Under a 12 V motor in an aluminium housing, the two bare soldered tags and their wires end 0.8 mm above the floor of a shallow pocket, and they must never short to it, even if a wire is pushed down. The pocket is 11.5 × 16.4 mm with R1.7 corners; the tags stand 6 mm to each side of its centre line. The air inside may reach 70 °C and carries traces of gear grease, and the insulation has to stay put for the life of the product. About 3,000 a year.

Only a thin barrier is needed at 12 V, and the gap is 0.8 mm. A self-adhesive PET film of 0.2 mm leaves 0.6 mm free under the tags. PET withstands 70 °C and grease, and it is tougher against a pressed wire than paper or a coat of lacquer, which could also miss a spot.

The film follows the pocket's outline with 0.3 mm to spare all round, so it measures 10.9 × 15.8 mm with R1.4 corners. That much play lets it be laid in by hand without riding up the walls, and it still reaches 1.7 mm beyond each tag. It has no holes or tabs, so one plain cutting die makes it from strip.

The part in build123d (millimetres):

```python
"""Insulating film."""

from build123d import *

WIDTH = 24.7
FOOT_X = (17.5, 31)
FOOT_WIDTH = 18.4
WALL = 1
POCKET_R = 1.7
FILM, FILM_GAP = 0.2, 0.3


def band(span, width=WIDTH, radius=0.0):
    """A rectangle on the centre line, between two values of x."""
    with BuildSketch() as outline:
        with Locations((sum(span) / 2, 0)):
            Rectangle(span[1] - span[0], width)
        if radius:
            fillet(outline.vertices(), radius)
    return outline.sketch


def sump_outline(inset=0.0):
    """Room in the foot pad for the motor's tags."""
    rim = WALL + inset
    return band((FOOT_X[0] + rim, FOOT_X[1] - rim), FOOT_WIDTH - 2 * rim, POCKET_R - inset)


with BuildPart() as film:
    extrude(sump_outline(FILM_GAP), FILM)

result = film.part
```
